Three motor leads leave a drone's controller through a slot in the end wall of its cast cover. Fill the slot around them so that the cover meets IP65 outdoors.

Datum: the middle lead's centre, y across and z up, in mm.
- Leads 6 in diameter at y = -10.5, 0 and 10.5, all at z = 0. They run warm and vibrate. Each ends inside the cover in an angled bullet plug, which has to pass through the seal.
- The slot is open at the bottom, at z = -5.5, where it is 30.9 wide. It narrows to 30 at its top, z = 5, with top corners of radius 3.
- The wall is 3 thick.
- Below the slot runs a soft gasket, whose upper face is at z = -5.5 and which must be pressed evenly.
- Each drone has four controllers: 20,000 pieces a year.

The piece is a plug as thick as the wall, 3 mm, cut from EPDM sheet. EPDM stands weather and the leads' warmth, and gives enough to be pushed into a rough cast slot.

Its outline follows the slot but is slightly larger: 31.4 mm wide at the foot, 30.6 mm at the top and 0.3 mm taller. That squeezes it by about a quarter of a millimetre on each side. The taper lets it enter from the open bottom and tighten only at the end. The foot is straight and level with the cover's rim, so the gasket below sees one continuous edge. A flat plug has no lip to keep the vibrating leads from working it out of the wall, so its sides and top are glued into the slot, with an adhesive that suits EPDM; the foot stays clean.

Three 5.5 mm holes grip the 6 mm leads, with 5 mm of rubber between them. All edges are square to the sheet, which suits a steel-rule die.

The model, in OpenSCAD:

```openscad
// Phase seal, flat as cut: x is the brief's y, y is its z, and the leads run along z.

$fn = 96;

FOAM = 2;
SEAL_T = 3;
SEAL_GRIP = 0.5;
ESC_SEAT = 26;
PHASE_EXITS = [10.5, 0, -10.5];
PHASE_Z = 33.5;

CABLE_D = 6;
BOTTOM = [15.7, ESC_SEAT + FOAM - PHASE_Z];
TOP = [15.3, 5.3];
CORNER_R = 3;

eps = 0.01;

// An outline from its right half.
module symmetric(half) {
    polygon(concat(
        half,
        [for (i = [len(half) - 1 : -1 : 0]) [-half[i].x, half[i].y]]
    ));
}

// The sides lean inwards, and only the top corners are round.
module seal_outline() {
    lean = atan((BOTTOM.x - TOP.x) / (TOP.y - BOTTOM.y));
    centre = [
        TOP.x + CORNER_R * tan(lean) - CORNER_R / cos(lean),
        TOP.y - CORNER_R
    ];
    steps = $fn / 4;
    corner = [
        for (i = [0 : steps])
            let (a = lean + (90 - lean) * i / steps)
                centre + CORNER_R * [cos(a), sin(a)]
    ];
    symmetric(concat([BOTTOM], corner));
}

// A rubber wall that grips cables of diameter d, and stretches over their plugs
module cable_seal(d, places) {
    difference() {
        linear_extrude(SEAL_T) children();
        for (place = places)
            translate([place.x, place.y, -eps])
                cylinder(h = SEAL_T + 2 * eps, d = d - SEAL_GRIP);
    }
}

cable_seal(CABLE_D, [for (y = PHASE_EXITS) [y, 0]]) seal_outline();
```
